A service hatch closes a hole in the side of an outdoor robot's body, whose flat wall of 3 mm ASA is too thin to hold screws or a seal; this part, fixed to the wall's inner face, does both. From the middle of the opening, which is 152 mm wide and 56 mm high with its two upper corners cut off by 20 mm, the 2 mm hatch has four M3 screws, 10 mm long, at (±85, -35.5) and (±63, 35.5) mm. It lies on the wall's outside and squeezes a sponge strip, 5 mm wide and 4.4 mm high when free, down to 3 mm. The part must stay behind the hatch's 202 × 103 mm frame and let no water in along the screws; 400 a year.

The seal needs a shelf and the screws need depth, and one flat frame gives both. It is cut from 5 mm ASA sheet, the wall's own plastic, and bonded to it.

Its window follows the wall's opening but is 5.5 mm smaller all round. That leaves a ledge for the 5 mm strip, and the wall's 3 mm thickness sets the squeeze: from 4.4 to 3 mm, about a third.

Outside it is 190 × 91 mm with the upper corners cut, so it stays within the hatch frame's area and has a wide bonding face. Four 4 mm holes are drilled for knurled M3 inserts, pushed in from inside, whose closed heads bear on the back and stop water that creeps along the thread. After 2 mm of hatch and 3 mm of wall, 5 mm of the screw is left to engage, the full thickness of the sheet. At least 9 mm lies between each hole's centre and the edge.

The part in CadQuery (millimetres):

```python
"""Hatch doubler."""

import math
import cadquery as cq

HATCH_L = 202
HATCH_H = 103
HATCH_CORNER = 32


def hatch_outline(inset):
    """The six-sided hatch, inset from the outside of its frame."""
    x, y, corner = HATCH_L / 2 - inset, HATCH_H / 2 - inset, HATCH_CORNER - inset * (2 - math.sqrt(2))
    return [(-x, -y), (x, -y), (x, y - corner), (x - corner, y), (corner - x, y), (-x, y - corner)]


HATCH_SCREWS = [(side * x, y) for side in (-1, 1) for x, y in ((85, -35.5), (63, 35.5))]
HATCH_OPENING = [(-76, -28), (76, -28), (76, 8), (56, 28), (-56, 28), (-76, 8)]
OPENING_R = 8
DOUBLER_T = 5
SEAL_LEDGE = 5.5


def hatch_opening(inset):
    return (
        cq.Workplane("XY")
        .polyline(HATCH_OPENING)
        .close()
        .offset2D(-inset)
        .extrude(DOUBLER_T)
        .edges("|Z")
        .fillet(OPENING_R - inset)
    )


doubler = (
    cq.Workplane("XY")
    .polyline(hatch_outline(6))
    .close()
    .extrude(DOUBLER_T)
    .edges("|Z")
    .fillet(6)
    .cut(hatch_opening(SEAL_LEDGE))
    .faces(">Z")
    .workplane(origin=(0, 0, 0))
    .pushPoints(HATCH_SCREWS)
    .hole(4)
)

result = doubler
```
